A round exhibit console has a welded steel frame, and this upright joins its lower hoop, whose top is 125 mm above the floor, to its upper hoop, whose underside is at 720 mm. Both hoops are 30 mm square in section with an outer radius of 552.5 mm, and a sheet skin lies directly on them; four uprights are centred at x ±265, y ±461 mm and two at x ±536, y 0, and level rails of 30 mm square tube end against the four at y ±446 mm. The six share about 60 kg and a 150 N sideways push, indoors, and 120 are needed a year.

The load is small: a sixth of the push, 25 N, at the end of 595 mm gives 15 N m. What matters is fit and easy welding.

I use 30 × 30 × 2 mm square tube in S235. Its face then lies at y 446, where the rails end, and its flat sides give them a square-cut joint. Its outer corner, at x 280 and y 476, is 552.2 mm from the axis even before rounding, so it stays just inside the skin. A wider tube on the same centre would push the skin out.

With a section modulus of 1,860 mm³ the stress is about 8 MPa, so stiffness and weldability set the wall, not strength. The length is 720 − 125 = 595 mm, cut square at both ends. There are no holes, so all six are the same piece and can go in either way up.

CAD program (CadQuery, mm):

```python
"""Post, about its own axis; z = 0 is its lower end, 125 mm above the floor."""

import cadquery as cq

TABLE_Z = 780
TOP_T = 12
SUBTOP_T = 18
TUBE, TUBE_WALL, TUBE_CORNER, RING_Z = 30, 2, 3, 95  # welded frame
FRAME_TOP = TABLE_Z - TOP_T - SUBTOP_T
POST_L = FRAME_TOP - RING_Z - 2 * TUBE


def rounded_bar(w, h, corner):
    return cq.Workplane("XY").rect(w, h).extrude(POST_L).edges("|Z").fillet(corner)


def tube(w=TUBE, h=TUBE):
    bore = rounded_bar(w - 2 * TUBE_WALL, h - 2 * TUBE_WALL, TUBE_CORNER - TUBE_WALL)
    return rounded_bar(w, h, TUBE_CORNER).cut(bore)


result = tube()
```
